A drone's mast, a 30 × 1.5 mm aluminium tube, needs a stiffer lower end where it enters the deck. Heights are from its heel: a socket and deck flange with a bore of 35.4 mm hold it up to 185 mm, with an O-ring inside the flange that it must enter without damage, and the boom's turning collar, with a bore of 30.4 mm, rests on its upper end at 348 mm. At the flange's top the sails bring about 61 N m in a 15 m/s wind. A peg enters from port and rain drains aft at 177 mm, and the sensors' lead comes out aft at 330 mm through an 8 mm hole. Sea water washes over it, and 12 boats a year each take one.

The bare mast would see 61,000 / 912 = 67 MPa at the flange, and about three times that at a hole's edge. A sleeve bonded over it brings this down and fills the socket.

It is 6061, the same alloy as the mast, sawn to 348 mm from stock tube of 35 × 2.5 mm, honed from a bore of 30 mm to 30.2 mm, which leaves a wall of 2.4 mm, and painted. Mast and sleeve together have a modulus of 2,660 mm³, so the stress falls to 23 MPa.

The bore of 30.2 mm leaves 0.1 mm of glue all round. The outside leaves 0.2 mm all round in the socket, so the mast steps easily by hand.

A 1 mm chamfer on the heel's outer edge leads it through the O-ring. The upper end is cut square, as a ledge 2.4 mm wide that carries the boom's collar.

The holes for peg, drain and lead are 5.5, 4 and 8 mm, each through one wall.

The model, in OpenSCAD:

```openscad
// Mast foot.

$fn = 96;

WALL = 2.5; // of the deck, not of the sleeve's tube
DECK_Z = 116;
BOND = 0.2; // glue line under the deck, not the one between sleeve and mast
COVER_T = 2;
LIMITER_L = 6;
GASKET_SET = LIMITER_L - WALL - BOND;
COVER_Z = DECK_Z + GASKET_SET + COVER_T;
MAST_HEEL = -38;
FOOT_D = 35;
FOOT_WALL = 2.4;
FOOT_LEAD = 1;
PEG_Z = 18;
LEAD_EXIT_Z = 292;
LEAD_HOLE = 8;
PEG_HOLE = 5.5;
DRAIN_HOLE = 4;
COLLAR_Z = 310;
SIDE = [-90, 0, 0];
AFTWARD = [0, -90, 0];

module tube(outside, bore, length, lead_in) {
    rotate_extrude()
        polygon([
            [bore / 2, 0],
            [outside / 2 - lead_in, 0],
            [outside / 2, lead_in],
            [outside / 2, length],
            [bore / 2, length]
        ]);
}

// through one wall only, from the axis outwards
module side_hole(hole, z, way) {
    translate([0, 0, z - MAST_HEEL])
        rotate(way)
            cylinder(d = hole, h = FOOT_D);
}

difference() {
    tube(FOOT_D, FOOT_D - 2 * FOOT_WALL, COLLAR_Z - MAST_HEEL, FOOT_LEAD);
    side_hole(PEG_HOLE, COVER_Z + PEG_Z, SIDE);
    side_hole(DRAIN_HOLE, COVER_Z + PEG_Z, AFTWARD);
    side_hole(LEAD_HOLE, LEAD_EXIT_Z, AFTWARD);
}
```
